- Job: right cheek of a tracked carrier's chassis.
- Datum: mid-deck at ground level; x outward, y rearward, z up. Inner face at x 229; the track starts at x 245.
- Drive: 76 mm pilot at y -360, z 208; four M10 on a 100 mm circle, on the diagonals, turned 3 degrees rear-down. Its case rises to z 278 inside.
- Wheel axles, 20 mm: y -278, -48 and 182, z 105.
- Idler axle, 20 mm: slides from y 293 to 348, z 190.
- On top, at z 288: posts of 40 (along y) x 20 at x 202, y -262 and 275; box screws M6 at x 204, y -306 and -180.
- Crossmembers, 40 x 40, meet the inner face at y/z -120/172, -20/172 and 275/242; a lug for the idler's tension rod at 238/190.
- Loads: 4.5 kN upward at x 310, shocks included; 200 N m at the drive.
- Ground clearance 80 mm; mud and rain.
- 300 a year.

One folded plate can hold every axle in a single laser-cut profile and still give the box and posts a level seat. The wheel load acts 73 mm outside the plate and twists it. I estimate 250 MPa at the front axle with peak drive torque, to be tested. S235 would yield there, so the plate is 8 mm S355.

The top folds inward with a 12 mm inside radius to a shelf 50 mm wide. Its flat runs from x 187 to 217, so the posts, from 192 to 212, stand wholly on it with 5 mm at each side for a weld. The shelf's underside, at z 280, clears the drive's case by at least 2 mm. The box screws go into M6 threads in the shelf.

The nose is an 86 mm radius round the drive axis, cut off level at z 268. That leaves 30 mm of plate ahead of the M10 holes, but 17 mm above the upper front one, whose centre still lies two hole diameters from the edge. The lower edge lies at z 90. The idler's slot is 20.5 mm high. Four more holes, of 14 and 18 mm, pierce the web.

The model, in FreeCAD:

```python
"""Side plate right. X runs rearward and Y up from the ground, as the brief's y and z; Z runs outward from the inner face, the brief's x 229."""

import math
import FreeCAD as App
import Part
from FreeCAD import Vector

CLEAR = {3: 3.4, 4: 4.5, 5: 5.5, 6: 6.6, 8: 9, 10: 11, 12: 13, 16: 16.5, 20: 20.5}  # clearance holes
BELT_T = 12
LUG_H = 18
DRIVE_AT, DRIVE_TILT = (-360, 208), 3
WHEEL_D = 150
WHEEL_PITCH = 230
WHEEL_Y = -48
WHEEL_Z = LUG_H + BELT_T + WHEEL_D / 2
WHEELS_AT = [(WHEEL_Y + k * WHEEL_PITCH, WHEEL_Z) for k in (-1, 0, 1)]
IDLER_AT = (333, 190)
IDLER_TRAVEL = (-40, 15)
PLATE_X, PLATE_T, PLATE_BEND = 229, 8, 12  # inner face, thickness, inside bend radius; 250 MPa at the front axle, fully laden at 2 g and peak torque
PLATE_TOP, PLATE_BOTTOM, PLATE_NOSE_R, PLATE_CHIN_Y = 288, 90, 86, -328
PLATE_TAIL = [(300, PLATE_BOTTOM, 10), (400, 165, 10), (400, 245, 10)]
SHELF_Y, SHELF_W = (-322, 330), 50  # the folded top flange
PLATE_HOLES = [(-60, 211, 14), (98, 211, 14), (-106, 138, 18), (138, 138, 18)]
AXLE_D = 19.97
PILOT_D = 76
MOUNT_PCD = 100
BOX_BOLTS_X, BOX_BOLTS_Y = 204, (-306, -180)


def polar(radius, angle, about=(0, 0)):
    return about[0] + radius * math.cos(math.radians(angle)), about[1] + radius * math.sin(math.radians(angle))


def ring_of(radius, count, start=0, about=(0, 0)):
    return [polar(radius, start + k * 360 / count, about) for k in range(count)]


MOUNT_BOLTS = ring_of(MOUNT_PCD / 2, 4, 45 - DRIVE_TILT, DRIVE_AT)


def line(a, b):
    return Part.LineSegment(a, b).toShape()


def arc(a, b, c):
    return Part.Arc(a, b, c).toShape()


def outline(points):
    """The edges of an open path through corners (a, b), or (a, b, radius) where the corner is rounded."""
    corners = [Vector(p[0], p[1], 0) for p in points]
    edges, last = [], corners[0]
    for i in range(1, len(points)):
        corner = corners[i]
        if len(points[i]) > 2:
            radius = points[i][2]
            back = (corners[i - 1] - corner).normalize()
            ahead = (corners[i + 1] - corner).normalize()
            half = back.getAngle(ahead) / 2
            setback = radius / math.tan(half)
            start, end = corner + back * setback, corner + ahead * setback
            middle = corner + (back + ahead).normalize() * (radius / math.sin(half) - radius)
            edges += [line(last, start), arc(start, middle, end)]
            last = end
        else:
            edges.append(line(last, corner))
            last = corner
    return edges


def hole(at, diameter):
    return Part.makeCylinder(diameter / 2, PLATE_T + 2, Vector(at[0], at[1], -1))


def idler_slot():
    r = (AXLE_D + 0.5) / 2
    x0, x1 = [IDLER_AT[0] + travel for travel in IDLER_TRAVEL]
    y = IDLER_AT[1]
    slot = Part.Wire([
        line(Vector(x0, y - r, -1), Vector(x1, y - r, -1)),
        arc(Vector(x1, y - r, -1), Vector(x1 + r, y, -1), Vector(x1, y + r, -1)),
        line(Vector(x1, y + r, -1), Vector(x0, y + r, -1)),
        arc(Vector(x0, y + r, -1), Vector(x0 - r, y, -1), Vector(x0, y - r, -1)),
    ])
    return Part.Face(slot).extrude(Vector(0, 0, PLATE_T + 2))


def side_plate_web():
    """The right side plate up to its bend, seen from outside."""
    top, chin = PLATE_TOP - PLATE_BEND - PLATE_T, (PLATE_CHIN_Y, PLATE_BOTTOM)
    brow = polar(PLATE_NOSE_R, 180 - math.degrees(math.asin((top - DRIVE_AT[1]) / PLATE_NOSE_R)), DRIVE_AT)
    away = math.degrees(math.atan2(chin[1] - DRIVE_AT[1], chin[0] - DRIVE_AT[0]) - math.acos(PLATE_NOSE_R / math.dist(chin, DRIVE_AT)))
    jaw = polar(PLATE_NOSE_R, away, DRIVE_AT)
    edges = outline([jaw, (*chin, 20), *PLATE_TAIL, (SHELF_Y[1], top), brow])
    edges.append(arc(Vector(*brow, 0), Vector(*polar(PLATE_NOSE_R, 180, DRIVE_AT), 0), Vector(*jaw, 0)))
    web = Part.Face(Part.Wire(edges)).extrude(Vector(0, 0, PLATE_T))

    cuts = [hole(DRIVE_AT, PILOT_D + 0.3)]
    cuts += [hole(at, CLEAR[10]) for at in MOUNT_BOLTS]
    cuts += [hole(at, CLEAR[20]) for at in WHEELS_AT]
    cuts += [hole((y, z), d) for y, z, d in PLATE_HOLES]
    cuts.append(idler_slot())
    return web.cut(cuts)


def lip(span, top, start, reach, thickness, radius):
    """A flange folded from the top of an upright web; its middle line leaves the web at z = start and ends at z = reach."""
    outer = radius + thickness
    y, z = top - outer, start - thickness / 2 - radius  # centre of the bend
    c = math.sqrt(0.5)

    def at(a, b):
        return Vector(span[0], a, b)

    section = Part.Wire([
        arc(at(y, z + outer), at(y + outer * c, z + outer * c), at(top, z)),
        line(at(top, z), at(top, reach)),
        line(at(top, reach), at(top - thickness, reach)),
        line(at(top - thickness, reach), at(top - thickness, z)),
        arc(at(top - thickness, z), at(y + radius * c, z + radius * c), at(y, z + radius)),
        line(at(y, z + radius), at(y, z + outer)),
    ])
    return Part.Face(section).extrude(Vector(span[1] - span[0], 0, 0))


def make_side_plate():
    plate = side_plate_web().fuse(lip(SHELF_Y, PLATE_TOP, PLATE_T / 2, PLATE_T - SHELF_W, PLATE_T, PLATE_BEND))
    bolts = [
        Part.makeCylinder(6 / 2, 3 * PLATE_T, Vector(y, PLATE_TOP - 2 * PLATE_T, BOX_BOLTS_X - PLATE_X), Vector(0, 1, 0))
        for y in BOX_BOLTS_Y
    ]  # M6 for the box
    return plate.cut(bolts).removeSplitter()


result = make_side_plate()
Part.show(result)
```
